Close the top of a drone's battery. The case is an open box, 79 mm wide and 180 long outside, with 1 mm walls.

Inside stand four stacks of cells, 170 mm long and 60 high, with 2.2 mm gaps between them. The gaps lie on the centre line and 19.3 mm to each side. A fan below draws about 1 litre a second down through them, and all of that air has to come in through the lid. The cells end 9 mm below the case's rim, and a protection board along the middle ends 7 mm below it.

The battery slides into the aircraft front end first, under two fixed rails 32 mm each side of the centre line and 1.5 mm above the rim. They hold it down, with up to 50 N between them. Nobody opens the battery again after assembly. We build 800 a year.

Air comes first. Over each gap I put a row of eight slots, 7 x 15 mm. Together they open about 2,400 mm², twice the 1,120 mm² of the gaps below, so the lid doesn't throttle the fan.

That leaves a thin, pierced plate. It can only be 1 mm thick, because the rails run 1.5 mm above the rim and the battery needs play to slide. Four ribs, 1.2 mm wide and 2.3 deep, run the whole length beside the rows of slots and stiffen it. They stay well clear of the protection board.

A lip 2 mm deep fits inside the case's walls with 0.15 mm of play at the rim. It sets the lid in place and gives the glue a second face. The front edge is bevelled, so it doesn't catch on the rails.

The lid is moulded in PC-ABS, through a flat gate in the middle of a long edge. With straight sides, the lip and the ribs would drag in the mould and could bend this thin plate as it is pushed out. So they taper by 1 degree a side, which takes about 0.04 mm off each side at their tips: a rib goes from 1.2 mm wide at the plate to 1.12.

The part in build123d (millimetres):

```python
"""Battery lid, drawn in its place in the aircraft: the case's rim lies at z = 147, its front end at y = -63 and its centre line at x = 0."""

import math
from functools import cache
from build123d import *

CELL, CELLS_A_STACK, STACKS, STACK_GAP = (5.7, 170, 60), 3, 4, 2.2
PACK_VENT = (7, 15)
VENT_ROWS = 8
VENT_PITCH = 21
PACK_HALF = 39.5
PACK_WALL = 1
PACK_Y = (-63, 117)
PACK_Z = (77, 147)
CELLS_Y = -58
CELL_STACK = CELLS_A_STACK * CELL[0]
LID_RIBS = (-29, -9.7, 9.7, 29)
DRAFT = math.tan(math.radians(1))  # the lip and the ribs taper this much a side
ADD, CUT = Mode.ADD, Mode.SUBTRACT
HERE = Location()


def outline(points, r=0):
    """A polygon with corners of radius r; a point's third number is its own radius."""
    runs = []
    for k, p in enumerate(points):
        at, radius = Vector(p[0], p[1]), p[2] if len(p) > 2 else r
        a, b = ((Vector(q[0], q[1]) - at).normalized() for q in (points[k - 1], points[(k + 1) % len(points)]))
        half = math.radians(a.get_angle(b)) / 2
        back = radius / math.tan(half)
        runs.append([at + a * back, at + (a + b).normalized() * (radius / math.sin(half) - radius), at + b * back] if radius else [at])
    edges = []
    for run, following in zip(runs, runs[1:] + runs[:1]):
        if len(run) == 3:
            edges.append(Edge.make_three_point_arc(*run))
        if (run[-1] - following[0]).length > 1e-6:
            edges.append(Edge.make_line(run[-1], following[0]))
    return Face(Wire(edges))


def rect(x0, x1, y0, y1, r=0):
    return outline([(x0, y0), (x1, y0), (x1, y1), (x0, y1)], r)


def centred(w, h, r=0, x=0, y=0):
    return rect(x - w / 2, x + w / 2, y - h / 2, y + h / 2, r)


def across(axis, at):
    """The sketch plane square to an axis. Its coordinates are x, y for z; y, z for x; x, z for y."""
    return {"z": Plane.XY.offset(at), "x": Plane.YZ.offset(at), "y": Plane.XZ.offset(-at)}[axis].location


def pad(faces, a, b, axis="z", at=HERE, mode=ADD):
    """Extrudes sketches from a to b along an axis of the frame at."""
    frame = Plane(at)
    way = {"x": frame.x_dir, "y": frame.y_dir, "z": frame.z_dir}[axis]
    extrude([at * across(axis, a) * f for f in (faces if isinstance(faces, list) else [faces])], b - a, dir=way, mode=mode)


def cut(faces, a, b, axis="z", at=HERE):
    pad(faces, a, b, axis, at, CUT)


def taper(x0, x1, y0, y1, root, tip, r=0, draft=DRAFT, mode=ADD):
    """A block with draft, thinner towards its tip; its sizes hold at its root. A hollow has its draft the other way."""
    less = draft * abs(tip - root)
    loft([across("z", root) * rect(x0, x1, y0, y1, r), across("z", tip) * rect(x0 + less, x1 - less, y0 + less, y1 - less, r and r - less)], ruled=True, mode=mode)


def stack_x(k):
    return (k - (STACKS - 1) / 2) * (CELL_STACK + STACK_GAP)


def pack_vents():
    """A row of slots over each gap between two stacks of cells."""
    return [centred(*PACK_VENT, 2, stack_x(k + 0.5), CELLS_Y + CELL[1] / 2 + VENT_PITCH * (i - (VENT_ROWS - 1) / 2)) for k in range(STACKS - 1) for i in range(VENT_ROWS)]


@cache
def make_battery_lid():
    (y0, y1), top = PACK_Y, PACK_Z[1]
    gap = PACK_WALL + 0.15
    lip = PACK_HALF - gap
    with BuildPart() as lid:
        pad(rect(-PACK_HALF, PACK_HALF, y0, y1, 2), top, top + PACK_WALL)
        taper(-lip, lip, y0 + gap, y1 - gap, top, top - 2, 1.2)
        taper(1.2 - lip, lip - 1.2, y0 + gap + 1.2, y1 - gap - 1.2, top, top - 2, draft=-DRAFT, mode=CUT)
        for x in LID_RIBS:  # their ends lie within the lip
            taper(x - 0.6, x + 0.6, y0 + gap + 0.3, y1 - gap - 0.3, top, top - 2.3)
        cut(pack_vents(), top, top + PACK_WALL)
        cut(outline([(y0, top + 0.3), (y0 + 2.4, top + PACK_WALL), (y0, top + PACK_WALL)]), -PACK_HALF, PACK_HALF, "x")  # lead-in
    return lid.part


result = make_battery_lid()
```
